Turn a thruster's propeller from its gearbox, at up to 0.75 N m, 1,500 rpm and 60 N of thrust either way. The outer end runs in sea water, the inner end in oil.

From the inner face of the bearings, positive outward:
- −8.6 to −2.6 mm: the gearbox's tang, 5 mm round with 3 mm across its flats. No thrust may reach it. The bore here is 12 mm.
- 0 to 12 mm: two 698 ball bearings, 8 × 19 × 6 mm, side by side.
- 13.4 to 21.4 mm: two lip seals for an 8 mm shaft.
- 26.9 mm: a 3 mm cross pin that drives the propeller's hub, bored 8.2 mm as far as 34.4 mm and 6.6 mm beyond.
- 36.9 mm: the seat of an M6 washer and lock nut, which hold the hub.

The seals must last, and they can only be changed with the drive apart. We make 20 a year.

Sea water settles the material: 316, turned between collet and centre. Strength isn't the problem. At the pin's 3 mm hole, 0.75 N m gives about 750 / (π × 8³/16 − 3 × 8²/6) = 11 MPa.

A 10.8 mm collar behind the bearings passes the 12 mm bore and takes thrust ahead; a circlip in front of them takes it astern. The collar's end has an open slot, 3.1 mm wide and 6 mm deep. The tang turns the shaft in it but can slide, so the gears feel no thrust.

The bearing seats and the seals' track stay at 8 mm. They are plunge-ground, since a feed helix would pump oil or water under the lips, and polished to Ra 0.2 to 0.4. Bare 316 is too soft for the rubbing lips, though: it has about 200 HB, where a seal's track wants 45 HRC (about 420 HB), and silt would wear a groove in it. So the shaft is carburised at low temperature after grinding, which keeps it stainless, to a case at least 0.02 mm deep, and only lightly polished after that. Beyond them the shaft steps down to M6 with a 20° lead-in, so the seals slide on without being cut there. The pin's hole is reamed. The seals must pass over it too, and sharp edges there would cut their lips, so both its mouths have a 0.3 mm radius, polished before the shaft is hardened. The shaft is 55 mm long.

The model, in CadQuery:

```python
"""Propeller shaft. The gearbox's tang turns it by the slot, so no thrust reaches the gears. The seals' track is plunge-ground, without lead, and polished.

Then the shaft is carburised at low temperature, to a case at least 0.02 deep, and the track is only lightly polished again.

z runs outward; the brief's zero, the inner face of the bearings, lies at z = 124.1.
"""

import cadquery as cq

BREAK = 0.4  # edge break
LEAD_IN = (0.7, 2)  # 20 degrees, for the seals' lips
RELIEF_W = 2
TUBE_END = 124
TANG_W = 3
TANG_L = 6
SHAFT_R = 4
MAIN_BEARING = (19, 6)  # 698
BEARING_Z = TUBE_END + 0.1
CLIP_Z = BEARING_Z + 2 * MAIN_BEARING[1]
CLIP_R = 3.8
CLIP_SLOT = 0.9
SHAFT_START, SHAFT_COLLAR_R, SHAFT_SHOULDER, SHAFT_END = 116, 5.4, 158, 171
PIN_Z, PIN = 151, (3, 16)
PIN_MOUTH_R = 0.3  # polished before hardening: the seals' lips pass over the pin's hole

SHAFT_MALE = (SHAFT_SHOULDER + RELIEF_W, SHAFT_END)
SHAFT_OUTER = [
    (SHAFT_COLLAR_R - BREAK, SHAFT_START),
    (SHAFT_COLLAR_R, SHAFT_START + BREAK),
    (SHAFT_COLLAR_R, BEARING_Z),
    (SHAFT_R, BEARING_Z),
    (SHAFT_R, CLIP_Z),
    (CLIP_R, CLIP_Z),
    (CLIP_R, CLIP_Z + CLIP_SLOT),
    (SHAFT_R, CLIP_Z + CLIP_SLOT),
    (SHAFT_R, SHAFT_SHOULDER - LEAD_IN[1]),
    (SHAFT_R - LEAD_IN[0], SHAFT_SHOULDER),
    (2.3, SHAFT_SHOULDER),
    (2.3, SHAFT_MALE[0]),
    (3, SHAFT_MALE[0]),
    (3, SHAFT_END - 0.7),
    (2.3, SHAFT_END),
]
SLOT_W = TANG_W + 0.1

# drawn on YZ, so that the surface's seam is clear of the pin's hole
shaft = (
    cq.Workplane("YZ")
    .polyline([(0, SHAFT_START), *SHAFT_OUTER, (0, SHAFT_END)])
    .close()
    .revolve(360, (0, 0, 0), (0, 1, 0))
)

pin_hole = (
    cq.Workplane("YZ", origin=(0, 0, PIN_Z))
    .circle(PIN[0] / 2)
    .extrude(SHAFT_R + 0.2, both=True)  # right through
)
shaft = shaft.cut(pin_hole)
shaft = shaft.edges("%BSPLINE").fillet(PIN_MOUTH_R)  # the hole's two mouths

slot = cq.Workplane("XY", origin=(0, 0, SHAFT_START)).box(
    4 * SHAFT_COLLAR_R, SLOT_W, TANG_L, centered=(True, True, False)
)

result = shaft.cut(slot)
```
